At the open front of an oval cylinder bore, 40 by 30 mm, a hardened wedge of 20 by 4.5 mm section slides 7.2 mm through on the axis and must be kept straight. The part that guides it, 2,000 a year, also supports the front end of the piston's return spring, which is 24.6 mm across, pushes with 22 to 39 N and needs its seat 3 mm inside the bore's mouth. A plate 0.91 mm thick closes the mouth and has a central window of 25 by 10 mm with 2.5 mm corners. The piston's skirt comes to 13.4 mm from the mouth, and its 12 mm stem to 4.6 mm. Two M3 screw tips stand up to 1.3 mm into the bore from below, 7.4 mm in and 14.2 mm either side of centre. Molybdenum grease is present.

The part is a cup with a slot in its floor. Acetal runs well against ground steel, and injection moulding forms slot, pocket and ribs in one shot.

The slot leaves 0.15 mm above and below the wedge and 0.15 mm in all across its width. The 3 mm floor is the spring's seat, and a collar 0.8 mm high lengthens the slot and fits the plate's window with 0.2 mm all round. That collar centres the plate and does not stand out beyond it.

The skirt is 12 mm long, which leaves 1.4 mm to the piston at full stroke. It is 0.1 mm smaller than the bore and has 0.6° of draft. Inside, two ribs stand 25.8 mm apart and keep the spring central in a pocket that is wider than it. Notches clear the screw tips. I put them on both the upper and lower sides, so the guide fits either way up.

The part in CadQuery (millimetres):

```python
"""Wedge guide."""

import cadquery as cq

BORE_W, BORE = 40, 30  # an oval bore fills the flat body and keeps the piston from turning
WINDOW, WINDOW_PLAY = (25, 10, 2.5), 0.2  # width, height and corner radius; it sits on the wedge guide's collar
LEAD = 0.3  # lead-in chamfer of the skirt's rim and the collar
WEDGE_W = 20
WEDGE_T = 4.5
NOSE_D, NOSE_L, NOSE_FLOOR, NOSE_COLLAR, NOSE_DRAFT = BORE - 0.1, 12, 3, 0.8, 0.6
NOSE_POCKET, NOSE_RIB, NOSE_FILLET = 25.8, 1.5, 0.5
NOSE_PLAY, NOSE_LEAD = 0.15, 0.6  # round the wedge
NOSE_NOTCH = 4.5  # clears the tips of the guide screws, either way up
GUIDE_X = 7.4
GUIDE_Y = 14.2
POCKET_DRAFT = 3


def oval(height):
    """An outline that runs parallel to the bore's."""
    return cq.Workplane("XY").slot2D(BORE_W - BORE + height, height)


rim = cq.Plane(origin=(0, 0, NOSE_L), xDir=(1, 0, 0), normal=(0, 0, -1))

guide = oval(NOSE_D).extrude(NOSE_L, taper=NOSE_DRAFT).faces(">Z").edges().chamfer(LEAD)

width, height, radius = WINDOW
collar = (
    cq.Workplane("XY", origin=(0, 0, -NOSE_COLLAR))
    .box(width - 2 * WINDOW_PLAY, height - 2 * WINDOW_PLAY, NOSE_COLLAR, centered=(True, True, False))
    .edges("|Z")
    .fillet(radius - WINDOW_PLAY)
    .faces("<Z")
    .edges()
    .chamfer(LEAD)
)
guide = guide.union(collar)

pocket = (  # two ribs centre the spring
    cq.Sketch()
    .slot(BORE_W - BORE, NOSE_POCKET)
    .push([(-(NOSE_POCKET + BORE) / 2, 0), ((NOSE_POCKET + BORE) / 2, 0)])
    .slot(BORE - NOSE_RIB, NOSE_RIB, mode="s")
    .reset()
    .vertices("<X or >X")
    .fillet(1)
    .reset()
)
guide = (
    guide.cut(cq.Workplane(rim).placeSketch(pocket).extrude(NOSE_L - NOSE_FLOOR, taper=NOSE_DRAFT))
    .faces(cq.selectors.NearestToPointSelector((0, 0, NOSE_FLOOR)))
    .edges()
    .fillet(NOSE_FILLET)
)

notches = (
    cq.Workplane(rim)
    .rarray(2 * GUIDE_Y, BORE, 2, 2)
    .rect(NOSE_NOTCH, NOSE_POCKET - NOSE_RIB)
    .extrude(NOSE_L - GUIDE_X + NOSE_NOTCH / 2, taper=POCKET_DRAFT)
)
wedge = cq.Workplane("XY").box(WEDGE_W + NOSE_PLAY, WEDGE_T + 2 * NOSE_PLAY, 2 * NOSE_L)
guide = (
    guide.cut(notches)
    .cut(wedge)
    .edges(
        cq.selectors.BoxSelector(
            (-WEDGE_W / 2 - 1, -WEDGE_T, NOSE_FLOOR - 0.1),
            (WEDGE_W / 2 + 1, WEDGE_T, NOSE_FLOOR + 0.1),
            boundingbox=True,
        )
    )
    .chamfer(NOSE_LEAD)
)

result = guide
```
